Both ends of a guide carriage need a lid that keeps four loose plastic slides in their channels and holds a greased felt and a rubber wiper against the rail. With heights from the bore axis, the carriage's end face runs from 27.5 to 62 mm and reaches 42 mm to one side of the rail's middle and 47 mm to the other, with two M5 threads at 55.5 mm, 70 mm apart; the rail is 67 mm wide, with 45° bevels up to a 53 mm wide top at 48 mm and down to a 56 mm wide underside at 34.5 mm, below which its foot and screws stay within 22 mm of the middle. The felt is 2 mm thick and the wiper's rim 1 mm, both reaching 4.3 mm out from the rail and down to 33.5 mm, and the wiper's lip stands 1.3 mm forward of its rim. Rail length allows the lid 6.7 mm at the end of the stroke, chips and dust are about, and the yearly need is 10,000.

Pockets on one side and a flat plate on the other make a simple moulding, and glass-filled nylon stays stiff under two screws.

The lid is 5 mm thick, inside the 6.7 mm allowed, and 84 mm wide, within the carriage's outline. Its opening clears the rail's top and flanks by 1.8 mm, which leaves room for the lip but still covers the ends of the slides. Under the rail's head the gap is 0.8 mm, and the lip's two ends press on the lid there by about 0.15 mm, which the rubber takes up.

The pocket is 2.8 mm deep. Felt and rim together measure 3 mm, so screwing the lid on squeezes them by 0.2 mm and holds them without glue. The remaining skin is 2.2 mm, and the lip ends 0.9 mm behind the outer face, out of reach of knocks. A panel sunk between the screws and round cores beside the pocket keep the plastic from being thick in places, which would leave sink marks.

CAD program (build123d, mm):

```python
"""Wiper cover. Lies on the carriage at z = 0, with its pockets on that side.
The bore axis passes through the origin, and heights from it run toward -X."""

from math import radians, tan
from build123d import *

DRAFT = 1
FINE_DRAFT = 0.6
CORE_DRAFT = 2.5
CLEAR = {2.5: 2.9, 3: 3.4, 4: 4.5, 5: 5.5, 6: 6.6}  # ISO 273 medium
RAIL_TOP = 48
RAIL_W = 67
RAIL_BEVEL = 7
RAIL_LAND = 1
RAIL_MID = RAIL_TOP - RAIL_BEVEL - RAIL_LAND / 2
FACE_W = 84
LIP_Z = 24.5
COVER_T, COVER_SKIN, COVER_FRONT, COVER_BACK, COVER_GAP = 5, 2.2, 61.5, 29, 1.8
PANEL_W, PANEL_L, PANEL_Y = 6, 59, 57  # sunk in the cover's face, between its screws
COVER_SCREW_Y = 55.5
COVER_SCREW_GRID = 70
COVER_CORES = [(-59, 39.5, 2.2), (-49, 37.9, 5), (-33.2, 38.1, 4.8)]  # place along X and Y, and diameter
FELT_W = 4.3
FELT_END = 33.5


def spaced(count, pitch):
    return [(k - (count - 1) / 2) * pitch for k in range(count)]


COVER_SCREWS = [(-COVER_SCREW_Y, z) for z in spaced(2, COVER_SCREW_GRID)]


def slope(angle):
    return tan(radians(angle))


def mirrored(points, x=1, y=1):
    """A symmetric outline from its one half."""
    return [*points, *[(x * a, y * b) for a, b in reversed(points)]]


def turned(points):
    """A solid of revolution about Z from (radius, z) points."""
    with BuildPart() as p:
        with BuildSketch(Plane.XZ):
            Polygon(*points, align=None)
        revolve(axis=Axis.Z)
    return p.part


def cored(d, depth, draft=CORE_DRAFT, r=0):
    """A core pin down from z = 0, with radius r at its tip."""
    with BuildPart() as p:
        add(turned([(0, 0), (d / 2, 0), (d / 2 - depth * slope(draft), -depth), (0, -depth)]))
        if r:
            fillet(p.faces().sort_by(Axis.Z)[0].edges(), r)
    return p.part


def rail_edge(gap, end):
    """One half of the line that runs gap outside the rail's top and bevels, from x = -end up to the top."""
    knee = gap * slope(22.5)
    apex, under = RAIL_W / 2 + gap, RAIL_MID - RAIL_LAND / 2 - knee
    return [(-end, apex - under + end), (-under, apex), (-RAIL_TOP + RAIL_BEVEL - knee, apex), (-RAIL_TOP - gap, RAIL_W / 2 - RAIL_BEVEL + knee)]


def rail_head(gap, end=FELT_END):
    return mirrored(rail_edge(gap, end), y=-1)


def cover_pockets():
    """The room for wiper and felt, and the cores round it."""
    with BuildPart() as p:
        with BuildSketch():
            Polygon(*rail_head(FELT_W + 0.2, FELT_END - 0.2), align=None)
            for y, z, d in COVER_CORES:
                with Locations((y, z), (y, -z)):
                    Circle(d / 2)
        extrude(amount=COVER_T - COVER_SKIN, taper=DRAFT)
    return p.part


edge = rail_edge(COVER_GAP, FELT_END + 0.2)
with BuildPart() as p:
    with BuildSketch():
        with Locations((-COVER_BACK, 0)):
            RectangleRounded(COVER_FRONT - COVER_BACK, FACE_W, 1, align=(Align.MAX, Align.CENTER))
        Polygon(*mirrored([(0, LIP_Z), (edge[0][0], LIP_Z), *edge], y=-1), align=None, mode=Mode.SUBTRACT)
    extrude(amount=COVER_T, taper=DRAFT)
    add(cover_pockets(), mode=Mode.SUBTRACT)
    with BuildSketch(Plane.XY.offset(COVER_T)):
        with Locations((-PANEL_Y, 0)):
            RectangleRounded(PANEL_W, PANEL_L, 1)
    extrude(amount=COVER_SKIN - COVER_T, taper=DRAFT, mode=Mode.SUBTRACT)
    with Locations(*[(y, z, COVER_T) for y, z in COVER_SCREWS]):
        add(cored(CLEAR[5] + 0.1, COVER_T, FINE_DRAFT), mode=Mode.SUBTRACT)

result = p.part
```
